An overarm hinges up from the top of a column so that a carriage can be set on its work. This is the fixed half of that hinge.

Origin on the hinge axis, which runs along y; x points toward the column, z up. The column's top is at z = -9, from x = 49 to 78 and 30 mm wide (y = -15 to 15), with M5 threads at x = 58.5 and 73, y = 9 and -9. It slides up by as much as 50 mm on a fixed post, which reaches on to x = 103 and ends 1 mm under the head when the column is down; the head covers both. The hinge pin is 10 mm thick (10.03 mm in its press fit), with a head 13.5 mm across and 2.5 mm high, pressed in from the rear (y = 15). The arm fills the front half, y = -15 to 0, round the pin, with a boss of 8.8 mm radius; from there to x = -32 its top is 8.8 mm above the axis. Its tail reaches x = 27 and lies between z = -9 and 0 when the arm is level. The arm must stop there, and swing up 91 degrees, which takes the tail down.

A stay's screw, M4, goes into the rear face at x = 45, z = -2.5. The arm's load is up to 20 N m. Gloved hands work round it. 300 a year.

The head must hold the pin, stop the arm when level and leave its tail free to swing down. A lap joint does all three in the column's 30 mm width, milled from 6061 and tumbled for the hands that touch it.

The rear half is a bar 18 mm high with a round end of 9 mm radius about the pin. The pin is pressed into 12.5 mm of reamed bore, and its head sits flush in a 2.5 mm recess.

At the front a ledge 9 mm thick reaches over the tail. The 20 N m presses up there with 20 / 0.027 = 740 N, and the ledge is one piece with the rear half along its whole length. Below it the front is open as far as x = 37; the tail's corner sweeps a radius of 28.5 mm, so it passes freely. Four M5 screws, sunk in the top, fix the head to the column.

Two dangers stand. As the arm comes down, its tail shuts on the ledge and leaves no gap, so a finger in the opening would take the 740 N. The stop has to close, and a plain face would give gloved hands no warning of it. So a crush warning 15 mm high, a hand under a press in a triangle, is engraved in the front face beside the opening, at x = 39 to 56, and the arm must be lowered with both hands on it.

As the column comes down, the head shuts on the post's top with the arm's weight, from a gap of 51 mm to 1 mm, and fingers laid on the post would be crushed. A second such warning stands on the front face over the post, at x = 82 to 99, and the column must be lowered with one hand on its clamp lever and the other holding the arm. Both warnings are cut 0.2 mm deep after the tumbling, which would blur them, and filled with black paint.

The model, in build123d:

```python
"""Column head. The fixed arm, about the hinge. The swing arm laps its rear half, and its tail stops under the front ledge."""

from collections import namedtuple
from math import radians, tan
from build123d import *

Y = Vector(0, 1, 0)
Z = Vector(0, 0, 1)
PITCH = {3: 0.5, 4: 0.7, 5: 0.8, 6: 1, 8: 1.25, 10: 1.5, 12: 1.75}
TAP_DRILL = {3: 2.5, 4: 3.3, 5: 4.2, 6: 5, 8: 6.8, 12: 10.2}
CLEARANCE = {3: 3.4, 4: 4.5, 5: 5.5, 6: 6.6, 8: 9}
COUNTERBORE = {3: (6, 3.4), 4: (8, 4.4), 5: (9.5, 5.5), 6: (11, 6.5)}
DRILL_POINT = 118
LEAD_IN = 0.3
COLUMN_W = 30
POST_T = 25
RISER_T = 10
CORNER_W = 19
HEAD_H, HINGE_X, HEAD_NOTCH = 18, -78, 37
HEAD_SCREWS = [(x, y) for x in (-RISER_T - CORNER_W / 2, -RISER_T / 2) for y in (-9, 9)]
HINGE_D = 10
HINGE_SUNK = (14, 2.5)
STAY_X = (-24, 45)
STAY_Z = -2.5
PIVOT_THREAD = (4, 8)
# Crush warnings, beside the opening and over the post; engraved after tumbling and filled with black paint
WARNING_X, WARNING_H, WARNING_LINE, WARNING_DEPTH = (47.5, 90.5), 15, 1.2, 0.2
# A press comes down on a hand; these outlines lie about the triangle's centre
WARNING_HAND = [(2.2, -3), (2.2, 0.6), (1.4, 0.6), (1.4, -1.2), (1, -1.2), (1, 0.6), (0.2, 0.6), (0.2, -1.2), (-0.2, -1.2), (-0.2, 0.6),
                (-1, 0.6), (-1, -1.2), (-1.4, -1.2), (-1.4, 0.6), (-2.2, 0.6), (-2.2, -1.4), (-3.4, -0.2), (-4, -0.8), (-2, -3)]
WARNING_PRESS = [(-2.2, 1.2), (2.2, 1.2), (2.2, 2.4), (-2.2, 2.4)]
WARNING_ARROW = [(0, 2.9), (1, 4.6), (-1, 4.6)]
Bore = namedtuple("Bore", "kind at normal d depth through head head_depth")
HOLE_TABLE = []


def facing(point, normal):
    return Plane(origin=Vector(point), z_dir=normal).location


def revolved(profile):
    """The solid that a closed list of (radius, z) sweeps about z."""
    return Solid.revolve(Face(Wire.make_polygon([(r, 0, z) for r, z in profile])), 360, Axis.Z)


def rod(d, start, normal, length, mode=Mode.ADD):
    with Locations(facing(start, normal)):
        Cylinder(d / 2, length, align=(Align.CENTER, Align.CENTER, Align.MIN), mode=mode)


def both(size):
    return -size / 2, size / 2


def sink(kind, points, normal, d, depth, through, profile, head=0, head_depth=0):
    """Cuts a hole of (radius, depth) steps at each point, and enters it in the hole table."""
    with Locations(*[facing(p, normal) for p in points]):
        add(revolved([(0, 0), *[(r, -z) for r, z in profile], *([(0, -profile[-1][1])] if profile[-1][0] else [])]), mode=Mode.SUBTRACT)
    HOLE_TABLE.extend(Bore(kind, Vector(p), normal, d, depth, through, head, head_depth) for p in points)


def tapped(points, normal, d, depth, through=False):
    core, floor = TAP_DRILL[d] / 2, depth + 2 * PITCH[d]
    end = [] if through else [(core, depth), (core, floor), (0, floor + core / tan(radians(DRILL_POINT / 2)))]
    sink("tap", points, normal, d, depth, through, [(d / 2, 0), (d / 2, depth), *end])


def counterbored(points, normal, size, depth, deep=None):
    head, deep, d = COUNTERBORE[size][0], deep or COUNTERBORE[size][1], CLEARANCE[size]
    sink("counterbore", points, normal, d, depth, True, [(head / 2, 0), (head / 2, deep), (d / 2, deep), (d / 2, depth)], head, deep)


def reamed(points, normal, d, depth):
    sink("ream", points, normal, d, depth, True, [(d / 2 + LEAD_IN, 0), (d / 2, LEAD_IN), (d / 2, depth)], d + 2 * LEAD_IN)


COLUMN_Y = both(COLUMN_W)

half, end = HEAD_H / 2, POST_T - HINGE_X
with BuildPart() as part:
    with BuildSketch(Plane.XZ):
        Circle(half)
        Rectangle(end, HEAD_H, align=(Align.MIN, Align.CENTER))
    extrude(amount=-COLUMN_W / 2)
    with BuildSketch(Plane.XZ) as front:
        Polygon((half, 0), (HEAD_NOTCH, 0), (HEAD_NOTCH, -half), (end, -half), (end, half), (half, half), align=None)
        fillet(front.vertices().sort_by_distance((HEAD_NOTCH, 0, 0))[0], 3)
    extrude(amount=COLUMN_W / 2)
    rod(HINGE_SUNK[0], (0, COLUMN_Y[1], 0), -Y, HINGE_SUNK[1], Mode.SUBTRACT)
    chamfer(part.faces().sort_by(Axis.Y)[-1].inner_wires()[0].edges(), 0.8)
    reamed([(0, COLUMN_Y[1] - HINGE_SUNK[1], 0)], Y, HINGE_D, COLUMN_W / 2 - HINGE_SUNK[1])
    counterbored([(x - HINGE_X, y, half) for x, y in HEAD_SCREWS], Z, 5, HEAD_H)
    tapped([(STAY_X[1], COLUMN_Y[1], STAY_Z)], Y, PIVOT_THREAD[0], PIVOT_THREAD[1] + 1.5)
    with BuildSketch(Plane.XZ.offset(COLUMN_W / 2)):  # the crush warnings
        with Locations(*[(x, -WARNING_H / 6) for x in WARNING_X]):
            for height, mode in ((WARNING_H, Mode.ADD), (WARNING_H - 3 * WARNING_LINE, Mode.SUBTRACT)):
                side = height * tan(radians(30))
                Polygon((-side, -height / 3), (side, -height / 3), (0, 2 * height / 3), align=None, mode=mode)
            for outline in (WARNING_HAND, WARNING_PRESS, WARNING_ARROW):
                Polygon(*outline, align=None)
    extrude(amount=-WARNING_DEPTH, mode=Mode.SUBTRACT)

result = part.part
```
